- A camera turret hangs under this plate, which rides on four soft mounts.
- Datum: the turret's pan axis; x across, y aft.
- Mounts: M4 studs at x = ±50, y = ±50.
- Below: a round housing, 62 mm across, with four M3 threads on a 28 mm radius at 45°.
- Slip ring: 12.4 mm body on the axis, hanging through the plate, with two round-ended ears, 28 mm long overall and 12.4 mm wide. They rest on top and take M3 screws at x = ±10. The ring's lead stays joined to the turret, so the whole ring must be able to pass down through the plate when the turret is removed.
- Motor driver on top: two M4 screws from below at x = ±20, y = 47.
- Two leads pass at x = ±20, y = 0, in grommets for 8 mm holes.
- The plate is lowered between two rails 126 mm apart.
- Load: 2.1 kg at 3 g. 40 a year.

Everything here is a hole in a flat piece, so it is 3 mm 6061 plate, cut by laser. The mounts need 100 mm between studs and the rails allow 126, so the plate is 124 mm square with 12 mm corners.

62 N on four mounts, about 43 mm outside the housing's screws, bends the plate with only about 11 MPa. 3 mm also gives the slip ring's M3 screws one diameter of thread.

The slip ring sets the middle opening. It is a slot of 29 × 12.8 mm that runs fore and aft, while the ears lie across it on solid plate. Take out two screws, turn the ring by a quarter, and its ears drop through the slot. Once the housing's four screws are out too, the turret comes off downward with its lead whole.

The two M3 holes are drilled and tapped after cutting. The plate is tumbled and anodised, with the threads masked.

CAD program (CadQuery, mm):

```python
"""Turret plate. The damped plate that the turret hangs from. After a quarter turn the slip ring's ears pass its slot, and the turret comes off downward.."""

import cadquery as cq

CLEAR = {3: 3.4, 4: 4.5, 5: 5.5, 6: 6.6}  # clearance holes, ISO 273
SHELF_T = 3
GIMBAL_DRIVER = (26, 56, 14, 40)
HOUSING_SCREWS = 28
TURRET_PLATE, TURRET_DAMPERS, GIMBAL_DRIVER_Y, PAN_LEAD_X, PAN_LEAD_WAY = (124, 124), (50, 50), 47, 20, 8

SLIP_D, SLIP_EARS, SLIP_SCREWS = 12.4, 28, [(10, 0), (-10, 0)]
GIMBAL_DRIVER_SCREWS = [(x, GIMBAL_DRIVER_Y) for x in (GIMBAL_DRIVER[3] / 2, -GIMBAL_DRIVER[3] / 2)]

result = (
    cq.Workplane("XY")
    .rect(*TURRET_PLATE)
    .extrude(SHELF_T)
    .edges("|Z")
    .fillet(12)
    .faces(">Z")
    .workplane(origin=(0, 0, SHELF_T))
    .slot2D(SLIP_EARS + 1, SLIP_D + 0.4, angle=90)
    .cutThruAll()
    .polarArray(HOUSING_SCREWS, 45, 360, 4)
    .hole(CLEAR[3])
    .pushPoints(GIMBAL_DRIVER_SCREWS)
    .hole(CLEAR[4])
    .rarray(2 * TURRET_DAMPERS[0], 2 * TURRET_DAMPERS[1], 2, 2)
    .hole(CLEAR[4])
    .pushPoints([(PAN_LEAD_X, 0), (-PAN_LEAD_X, 0)])
    .hole(PAN_LEAD_WAY)
    .pushPoints(SLIP_SCREWS)
    .hole(3)  # M3, tapped right through
)
```
